- Lower bracket of a jack's tilting head. It stands on the ram and carries a cradle on a hinge, held at its angle by a screw.
- Datum: the ram's axis at the hinge's height; x across the hinge, z up.
- Socket on the ram: 40 mm in diameter, top face at z = -50. Two ribs, 10 mm thick, will stiffen the floor above it.
- Hinge pin 16 mm at (30, 0). Pivot of the screw's nut, 25 mm, at (-107, -51). Both run along y.
- The cradle, 54 mm wide, moves between the sides.
- Another screw, 14 mm thick, crosses over both sides at about x = -20. At full tilt its underside comes down to z = -15.
- Down loads: 4.2 kN on the hinge and 2.5 kN on the nut with the rated load centred. With the saddle level and the load set 140 mm off to one side, up to 11.2 kN on the hinge or 9.6 kN on the nut.
- 1,500 a year.

Two parallel sides on a common floor make a channel, so I fold it from one laser-cut blank of 6 mm S355 in its cold-forming grade. That saves two long welds and keeps the sides parallel. It is 68 mm wide outside and 56 inside, which gives the cradle 1 mm a side. The inner bend radius is 8 mm, over one thickness.

The floor runs from x = -70 to 55 and is welded to the socket. Beyond it, each side reaches out and down to the nut's pivot. The neck there is about 23 mm high: 1,265 N x 32 mm / 534 mm³ = 76 MPa with the load centred, and some 290 with it 140 mm off towards the nut.

Round ears, 25 mm in radius at the hinge and 19.5 at the nut, surround the holes. These are reamed in line after welding.

Between the ears the top edge dips to z = -16, so the crossing screw just clears it at full tilt.

CAD program (FreeCAD, mm):

```python
"""Yoke. A channel, folded from one blank."""

from math import asin, atan2, cos, hypot, pi, sin

import FreeCAD as App
import Part
from FreeCAD import Vector

PLATE_T = 6  # saddle plate, brackets and lugs
RAM2_TOP = 719
OUTER = 68
PIN_D = 16
HINGE_Z = 796
HINGE_X = 30
SOCKET_L = 27
YOKE_R, YOKE_FLOOR, YOKE_EAR, YOKE_WAIST, YOKE_NUT = 8, (-70, 55), 25, -10, (-107, -51)
YOKE_DIP, YOKE_DIP_X = -16, (-30, -10)  # room for the fore screw
TRUNNION_D = 25
TRUNNION_EAR = 19.5


def tangent(point, centre, r, side):
    """Where a line from the point touches a circle, on its left (1) or right (-1)."""
    dx, dy = centre[0] - point[0], centre[1] - point[1]
    a = atan2(dy, dx) + side * (asin(r / hypot(dx, dy)) + pi / 2)
    return centre[0] + r * cos(a), centre[1] + r * sin(a)


YOKE_Z = RAM2_TOP + SOCKET_L - HINGE_Z
heel = YOKE_R + PLATE_T
low = YOKE_Z + heel


def yoke_wall():
    """Above the bend; the arm droops to the side screw's nut."""
    x0, x1 = YOKE_FLOOR
    y = OUTER / 2 - PLATE_T
    hinge = (HINGE_X, 0)
    dip = (YOKE_DIP_X[1], YOKE_DIP)

    def at(x, z):
        return Vector(x, y, z)

    ear_start = at(*tangent((x1, low), hinge, YOKE_EAR, -1))
    ear_end = at(*tangent(dip, hinge, YOKE_EAR, 1))
    nut_start = at(*tangent((x0, YOKE_WAIST), YOKE_NUT, TRUNNION_EAR, -1))
    nut_end = at(*tangent((x0, low), YOKE_NUT, TRUNNION_EAR, 1))

    bottom = Part.makePolygon([nut_end, at(x0, low), at(x1, low), ear_start])
    ear = Part.Arc(ear_start, at(HINGE_X, YOKE_EAR), ear_end).toShape()
    top = Part.makePolygon(
        [ear_end, at(*dip), at(YOKE_DIP_X[0], YOKE_DIP), at(x0, YOKE_WAIST), nut_start]
    )
    nut = Part.Arc(
        nut_start, at(YOKE_NUT[0] - TRUNNION_EAR, YOKE_NUT[1]), nut_end
    ).toShape()

    outline = Part.Wire(bottom.Edges + [ear] + top.Edges + [nut])
    plate = Part.Face(outline).extrude(Vector(0, PLATE_T, 0))
    pin_hole = Part.makeCylinder(PIN_D / 2, PLATE_T, at(*hinge), Vector(0, 1, 0))
    nut_hole = Part.makeCylinder(TRUNNION_D / 2, PLATE_T, at(*YOKE_NUT), Vector(0, 1, 0))
    return plate.cut(pin_hole).cut(nut_hole)


def section(y, z):
    return Vector(YOKE_FLOOR[0], y, z)


flat = OUTER / 2 - heel  # half the floor, between the bends
outer_mid, inner_mid = heel * sin(pi / 4), YOKE_R * sin(pi / 4)

o1, o2 = section(-OUTER / 2, low), section(-flat, YOKE_Z)
o3, o4 = section(flat, YOKE_Z), section(OUTER / 2, low)
i1, i2 = section(OUTER / 2 - PLATE_T, low), section(flat, YOKE_Z + PLATE_T)
i3, i4 = section(-flat, YOKE_Z + PLATE_T), section(-OUTER / 2 + PLATE_T, low)
profile = [
    Part.Arc(o1, section(-flat - outer_mid, low - outer_mid), o2),
    Part.LineSegment(o2, o3),
    Part.Arc(o3, section(flat + outer_mid, low - outer_mid), o4),
    Part.LineSegment(o4, i1),
    Part.Arc(i1, section(flat + inner_mid, low - inner_mid), i2),
    Part.LineSegment(i2, i3),
    Part.Arc(i3, section(-flat - inner_mid, low - inner_mid), i4),
    Part.LineSegment(i4, o1),
]
channel = Part.Face(Part.Wire([c.toShape() for c in profile])).extrude(
    Vector(YOKE_FLOOR[1] - YOKE_FLOOR[0], 0, 0)
)

wall = yoke_wall()
other_wall = wall.mirror(Vector(0, 0, 0), Vector(0, 1, 0))
yoke = channel.fuse(wall).fuse(other_wall).removeSplitter()

result = yoke
Part.show(result)
```
